Inside a toy quadcopter, 100,000 of which are built a year, this part holds the battery, carries the circuit board above it and backs up the camera in front. The battery is a soft pouch 20 mm wide, 37.5 to 38.5 mm long and 7 to 8.1 mm thick; it slides in from the tail until its front is near y -18, must stay in when its lead is tugged, and comes out without tools. With z = 0 at this part's underside, x across and y aft, the shell below offers screws at (±8.3, -19.6) and 1.95 mm sockets at (±10.2, 14.1), with a video board beneath, 0.25 mm away up to y 8 and 1.7 mm from there to its end at y 12, and the shell's floor 2.8 mm beneath behind it; the circuit board lies at z 10.9, with screws at (±8.3, -19.6), two more into the shell at (±13.5, 21.8) and 1.35 mm holes at (±10.6, 17.5), a 0.2 mm insulating film lies below it on this part's walls at z 9.4, and the back of the 6.4 mm square camera, tilted 14°, is centred at y -20.9, z 2.3 and carries a 1 mm foam pad.

A tray with a spring in its floor does all three jobs in one piece, injection moulded in ABS. The bay is 38.7 mm long and 8.1 mm high, which takes the largest pouch.

Two pairs of lips reach 1.3 mm into the bay above the battery, with lead-ins toward the tail, and the board rests on top of them. Steel from below forms their undersides through windows in the floor, so no slide is needed.

The latch is a tongue 14 mm wide and 1.1 mm thick with a 1.8 mm barb. A 7.5 mm pouch can rise 0.6 mm, so the barb bends down 1.2 mm, a strain of 1.5 x 1.1 x 1.2 / 10.55² = 1.8%. An 8.1 mm pouch makes that 2.7%, the weak spot, so latch life and grip must be tested.

In front, two ribs squeeze the camera's pad to 0.7 mm. Pegs and dowels locate shell and board, and bosses take the screws.

CAD program (CadQuery, mm):

```python
"""Cell holder. Here z = 0 lies 7.7 mm below the holder's underside; x and y are as in the brief."""

import math
import cadquery as cq

WALL, DRAFT = 0.9, 1
FLANK_X = 14
LENS_AT = (0, -25.4, 8.9)
LENS_TILT = 14
CAMERA_W = 6.4
CAMERA_T = 2.8
PAD_FITTED = 0.7
CELL_L, CELL_W, CELL_T, CELL_Y = 38, 20, 7.5, -17.8
SIDE_PLAY, END_PLAY, SWELL = 0.25, 0.35, 0.6
HOLDER_Z, HOLDER_SCREW, HOLDER_PEG, PEG_D = 7.7, (8.3, -19.6), (10.2, 14.1), 1.8
LIP_YS, LIP_L, LIP_REACH, LIP_LEAD = (-14.5, 16), 4.6, 1.3, (2.2, 1.1)  # front edges, level length, reach, lead-in
TONGUE_W, TONGUE_Y, BARB_H, BARB_FLAT, BARB_RAMP = 14, 10, 1.8, 0.5, 35
TRAY_WALL, BACKING_H = 1.1, 5
CELL_Z, BAY_X, BAY_FRONT, BAY_END = HOLDER_Z + TRAY_WALL, CELL_W / 2 + SIDE_PLAY, CELL_Y - END_PLAY, CELL_Y + CELL_L + END_PLAY
LIP_Z = CELL_Z + CELL_T + SWELL
FILM_Z = LIP_Z + 0.2
BOARD_T = 0.8
BOARD_Z = 18.6
BOARD_DOWEL = (10.6, 17.5)
DOWEL_D = 1.2
BOARD_TOP = BOARD_Z + BOARD_T
SCREW_L = 4
PILOT_D = 1.15
BOSS_D = 3.2


def tan(degrees):
    return math.tan(math.radians(degrees))


def polar(r, degrees):
    return r * math.cos(math.radians(degrees)), r * math.sin(math.radians(degrees))


def turned(profile, at):
    """A profile of (radius, z) turned about the upright axis at (x, y)."""
    return cq.Workplane("XZ").polyline(profile).close().revolve(360, (0, 0, 0), (0, 1, 0)).translate((*at, 0))


def post(at, d, z0, z1, draft=DRAFT):
    """A round post or core pin, d across at z0, that narrows toward z1."""
    return turned([(0, z0), (d / 2, z0), (d / 2 - abs(z1 - z0) * tan(draft), z1), (0, z1)], at)


def pad(outline, z0, z1, draft=DRAFT):
    """An outline of (x, y) at z0 that narrows toward z1."""
    return cq.Workplane("XY", origin=(0, 0, z0)).polyline(outline).close().extrude(z1 - z0, taper=draft)


def rib(x0, x1, y0, y1, z0, z1, draft=DRAFT):
    """A block that has these sizes at z0 and narrows toward z1."""
    return (
        cq.Workplane("XY", origin=((x0 + x1) / 2, (y0 + y1) / 2, z0))
        .rect(x1 - x0, y1 - y0)
        .extrude(z1 - z0, taper=draft)
    )


def across(profile, length):
    """A profile of (y, z) run along x, this length to each side."""
    return cq.Workplane("YZ").polyline(profile).close().extrude(length, both=True)


def paired(shape):
    return shape.mirror("YZ", union=True)


def lens_plane():
    """On the outside of the shell's nose, 1.8 mm in front of the camera's body, looking out along the lens."""
    return cq.Plane(origin=LENS_AT, xDir=(1, 0, 0), normal=(0, *polar(-1, LENS_TILT)))


def board_pilots(at):
    return paired(post(at, PILOT_D, BOARD_Z, BOARD_TOP - SCREW_L - 0.8, 0.55))


def camera_back(behind=0):
    return cq.Workplane(lens_plane()).workplane(offset=-2 * WALL - CAMERA_T - behind)


def holder_pilots():
    return paired(post(HOLDER_SCREW, PILOT_D, HOLDER_Z, HOLDER_Z + SCREW_L + 0.3, 0.55))


def lip_windows():
    """The room under each lip and its lead-in; the rear pair also flares the walls at the mouth of the bay."""
    (lead, rise), x0, x1, windows = LIP_LEAD, BAY_X - LIP_REACH - 0.4, BAY_X + 0.21, []
    for y in LIP_YS:
        start, knee, end = y - 0.5, y + LIP_L, y + LIP_L + lead + 0.5
        if end < BAY_END:
            outline = [(x0, start), (x1, start), (x1, end), (x0, end)]
        else:
            outline = [
                (TONGUE_W / 2 + 0.5, start),
                (x1, start),
                (x1, BAY_END - 2),
                (x1 + 0.55, BAY_END - 0.1),
                (FLANK_X, BAY_END - 0.1),
                (FLANK_X, end),
                (TONGUE_W / 2 + 0.5, end),
            ]
        under_lip = [
            (start - 1, 0),
            (end + 1, 0),
            (end + 1, LIP_Z + rise),
            (knee + lead, LIP_Z + rise),
            (knee, LIP_Z),
            (start - 1, LIP_Z),
        ]
        windows.append(paired(pad(outline, HOLDER_Z - 1, BOARD_Z, 0.6).intersect(across(under_lip, 2 * FLANK_X))))
    return windows


def tongue_slots():
    return paired(rib(TONGUE_W / 2, TONGUE_W / 2 + 1.1, TONGUE_Y, BAY_END + 1, HOLDER_Z, CELL_Z))


def make_cell_holder():
    """Tray between the video module and the flight board. It backs the camera and carries the board, whose rear screws hold its tail down on its pegs"""
    outer, tip = BAY_X + TRAY_WALL + 0.2, BAY_END + BARB_FLAT + (BARB_H + 0.2) / tan(BARB_RAMP)
    holder = (
        rib(-outer, outer, BAY_FRONT - TRAY_WALL - 0.1, BAY_END + 0.4, HOLDER_Z, FILM_Z, 0.6)
        .edges()
        .filter(lambda e: e.Center().y < BAY_FRONT and HOLDER_Z + 1 < e.Center().z < FILM_Z - 1)
        .chamfer(0.7)
    )
    holder = holder.union(paired(post(HOLDER_SCREW, BOSS_D + 0.1, HOLDER_Z, BOARD_Z, 0.6)))

    # Two ribs press the pad on the back of the camera, and two cheeks flank it
    holder = holder.union(
        paired(rib(CAMERA_W / 2 + 0.05, CAMERA_W / 2 + 1.3, BAY_FRONT - 4, BAY_FRONT - 0.3, HOLDER_Z, HOLDER_Z + BACKING_H, 0.6))
    )
    camera_room = camera_back(PAD_FITTED).rect(30, 30).extrude(15)
    for x in (-1.4, 1.4):
        backing = rib(x - 0.62, x + 0.62, LENS_AT[1], BAY_FRONT - 0.3, HOLDER_Z, HOLDER_Z + BACKING_H, 0.6)
        holder = holder.union(backing.cut(camera_room))
    holder = holder.cut(rib(-BAY_X - 0.1, BAY_X + 0.1, BAY_FRONT - 0.1, BAY_END + 5, BOARD_Z, CELL_Z, 0.6))

    # Lips lead the cell in and keep it down, and the board rests on them; a window under each lets the core reach it
    for y in LIP_YS:
        lip = rib(BAY_X - LIP_REACH, outer - (LIP_Z - HOLDER_Z) * tan(0.6), y, y + LIP_L + LIP_LEAD[0], LIP_Z, BOARD_Z, 0.6)
        holder = holder.union(paired(lip))
    for window in lip_windows():
        holder = holder.cut(window)
    dowel = [
        (0, BOARD_Z),
        (DOWEL_D / 2, BOARD_Z),
        (DOWEL_D / 2 - 0.02, BOARD_TOP),
        (DOWEL_D / 2 - 0.25, BOARD_TOP + 0.4),
        (0, BOARD_TOP + 0.4),
    ]
    holder = holder.union(paired(turned(dowel, BOARD_DOWEL)))

    # The sprung tongue: its barb snaps up behind the cell
    holder = holder.cut(tongue_slots())
    barb = [
        (BAY_END - 1, HOLDER_Z),
        (tip, HOLDER_Z),
        (tip, CELL_Z - 0.2),
        (BAY_END + BARB_FLAT, CELL_Z + BARB_H),
        (BAY_END + 0.03, CELL_Z + BARB_H),
        (BAY_END, CELL_Z),
        (BAY_END - 1, CELL_Z),
    ]
    holder = holder.union(across(barb, TONGUE_W / 2))
    for y in (CELL_Y + 3, CELL_Y + 12):
        holder = holder.cut(rib(-6.5, 6.5, y, y + 6.5, CELL_Z, HOLDER_Z))
    holder = holder.union(paired(post(HOLDER_PEG, PEG_D, HOLDER_Z, HOLDER_Z - 2, 3)))
    return holder.cut(holder_pilots()).cut(board_pilots(HOLDER_SCREW))


result = make_cell_holder()
```
